- The first gear of a battery toy's walking drive, on the motor's own shaft.
- Shaft: 2 mm steel, with a knurled end 2.2 mm over its crests. It reaches 9 mm from the motor's face; a boss takes up the first 1.6 mm.
- Mate: a 42-tooth plastic wheel, module 0.5, 20 degrees, profile shift -0.3, at 12.55 mm centres. It lies 3.3 to 5.5 mm from the motor's face, and its teeth are already thinned for backlash.
- Ratio wanted: 5.25:1.
- The motor may shift by about 0.1 mm in its plastic cradle.
- Room: a round pocket of 6.2 mm diameter that ends 5.9 mm from the motor's face.
- 2.6 mN m at stall; 9,400 rpm loaded, 12,500 rpm free.
- A child presses it on by hand. 100,000 a year.

42 / 5.25 gives 8 teeth. With so few, the risk is losing contact when the motor shifts away from the wheel. I therefore keep the teeth at full height, 5.3 mm over the tips, and take nothing off their thickness, since the wheel already provides the backlash.

A profile shift of +0.3 matches the wheel's -0.3 and lifts the root circle to 3.2 mm. That leaves 0.6 mm of wall around the bore. The load is small: 2.6 mN m at 2 mm radius is 1.3 N.

The bore is 1.96 mm, so the plain shaft already grips and the knurl bites in against slip. The pinion is 3.6 mm long. Set 2 mm from the motor's face, it clears the boss by 0.4 mm and overlaps the 2.2 mm wheel at both sides.

Acetal, injection moulded, is tough enough for the press fit and needs no cutting. All the teeth lie in one half of the mould.

The model, in OpenSCAD:

```openscad
// Motor pinion. Teeth of full height and thickness, which stay in mesh as the motor shifts in its cradle; the backlash comes off the wheel.
// z = 0 is the end toward the motor, 2 mm from the motor's face.

$fn = 96;
eps = 0.01;

TIGHT = 0.04;  // on the diameter, in press fits
MODULE = 0.5;
SHIFT = 0.3;
MOTOR_TEETH = 8;
MOTOR_SHAFT_D = 2;
MOTOR_PINION_L = 3.6;

function polar(radius, angle, centre = [0, 0]) =
    centre + radius * [cos(angle), sin(angle)];

function turn(p, angle) =
    [p.x * cos(angle) - p.y * sin(angle), p.x * sin(angle) + p.y * cos(angle)];

// Points on the arc from a through b to c.
function arc(a, b, c, steps = 16) =
    let (
        p = b - a,
        q = c - a,
        u = [q.y * (p * p) - p.y * (q * q), p.x * (q * q) - q.x * (p * p)] / (2 * cross(p, q)),
        from = atan2(-u.y, -u.x),
        sweep = atan2(cross(-u, q - u), -u * (q - u))
    )
    [for (i = [0:steps]) polar(norm(u), from + sweep * i / steps, a + u)];

// An involute gear of 20 degrees, with a tooth on +x.
module teeth(count, size, shift = 0, top = 0.9, root = 1.25) {
    pitch = size * count / 2;
    base = pitch * cos(20);
    tip = pitch + size * (shift + top);
    foot = pitch + size * (shift - root);
    thick = size * (PI / 2 + 2 * shift * tan(20));
    step = 360 / count;

    function involute(r) = tan(acos(base / r)) * 180 / PI - acos(base / r);
    function half(r) = thick / (2 * pitch) * 180 / PI + involute(pitch) - involute(r);
    function at(r) = polar(r, half(r));

    // The flank is radial below the base circle.
    flank = concat([polar(foot, half(base))], arc(at(base), at((base + tip) / 2), at(tip)));
    tooth = concat(
        [for (p = flank) [p.x, -p.y]],
        [for (i = [len(flank) - 1:-1:0]) flank[i]]
    );
    polygon([for (k = [0:count - 1]) for (p = tooth) turn(p, k * step)]);
}

difference() {
    linear_extrude(MOTOR_PINION_L)
        teeth(MOTOR_TEETH, MODULE, SHIFT, top = 1, root = 1.1);
    translate([0, 0, -eps])
        cylinder(d = MOTOR_SHAFT_D - TIGHT, h = MOTOR_PINION_L + 2 * eps);
}
```
